Fans in a power supply blow at the end of a finned heat sink with a circuit board above it. Most of the air must go through the fins, and about a quarter over the board. This part divides the stream.

Datum: the sink's top face, at the middle of its front edge.
- Fin passage below the datum: 2,390 mm² open.
- Fixing points in the sink: M3 at 60 mm to either side, 10.5 mm back.
- The board lies 10 to 11.6 mm up. Its edge is 4 mm back.
- The duct from the fans ends 0.5 mm in front of the edge; its side walls are at 84.5 to 86 mm to either side.
- A nozzle in one of these side walls, 20 × 28 mm, blows on a choke: 550 mm² open.
- The sink is 160 mm wide. Beside it, 4.5 mm stay open on either side, 25 mm high: 225 mm² in all.
- The cover is 57 mm up.
- Air up to 50 °C, about 65 m³/h in total.

Needed: 300 a year.

A wall across the duct does the job, and it needs a foot to stand on. That makes an L with one bend, laser-cut from 1.5 mm galvanised steel, with no tool to pay for.

The wall is 172 mm wide, so its ends line up with the outside of the duct's walls and little air leaks at the 0.5 mm joint. It rises 56 mm and stops 1 mm under the cover. The 16 mm foot points back under the board, where its two screw heads fit in the 10 mm gap.

Ten slots, 22 × 4 mm, pass the share for the board. Their open area is about 850 mm², and the 1 mm gap over the wall adds 170 mm². The fins have 2,390 mm², the nozzle 550 mm² and the gaps beside the sink 225 mm². If all paths resist alike, 24 % of the air goes over the board and 57 % through the fins. The slots lie in two rows, 20 and 36 mm up, both above the board, so the air sweeps its components.

CAD program (CadQuery, mm):

```python
"""Air guide. Turns the air down into the fins; its slots bleed some over the power board."""

import cadquery as cq

SHEET, BEND_R = 1.5, 1.5
M3_CLEAR = 3.4
SINK_X = -35
SINK_Y = 200
SINK_L = 200
SINK_H = 28
SINK_TOP, SINK_FRONT = SHEET + SINK_H, SINK_Y + SINK_L / 2
BRACKET_X = 86
BRACKET_H = 85.5
GUIDE_FOOT = 16
GUIDE_SCREWS = [(SINK_X + x, SINK_FRONT - 10.5) for x in (-60, 60)]


def about(centre, points):
    """Points given about a centre, in the centre's own frame."""
    x, y, *_ = centre
    return [(x + i, y + j) for i, j in points]


height = BRACKET_H - SINK_TOP
guide = (
    cq.Workplane("YZ")
    .polyline([
        (-GUIDE_FOOT, 0),
        (0, 0),
        (0, height),
        (-SHEET, height),
        (-SHEET, SHEET),
        (-GUIDE_FOOT, SHEET),
    ])
    .close()
    .extrude(BRACKET_X, both=True)
)
guide = guide.edges("|X and >Y and <Z").fillet(BEND_R + SHEET)
guide = guide.edges(cq.selectors.NearestToPointSelector((0, -SHEET, SHEET))).fillet(BEND_R)

slots = (
    cq.Workplane("XZ", origin=(0, 0, height / 2))
    .rarray(30, 16, 5, 2)
    .slot2D(22, 4)
    .extrude(SHEET)
)
screws = (
    cq.Workplane("XY")
    .pushPoints(about((-SINK_X, -SINK_FRONT), GUIDE_SCREWS))
    .circle(M3_CLEAR / 2)
    .extrude(SHEET)
)

result = guide.cut(slots).cut(screws)
```
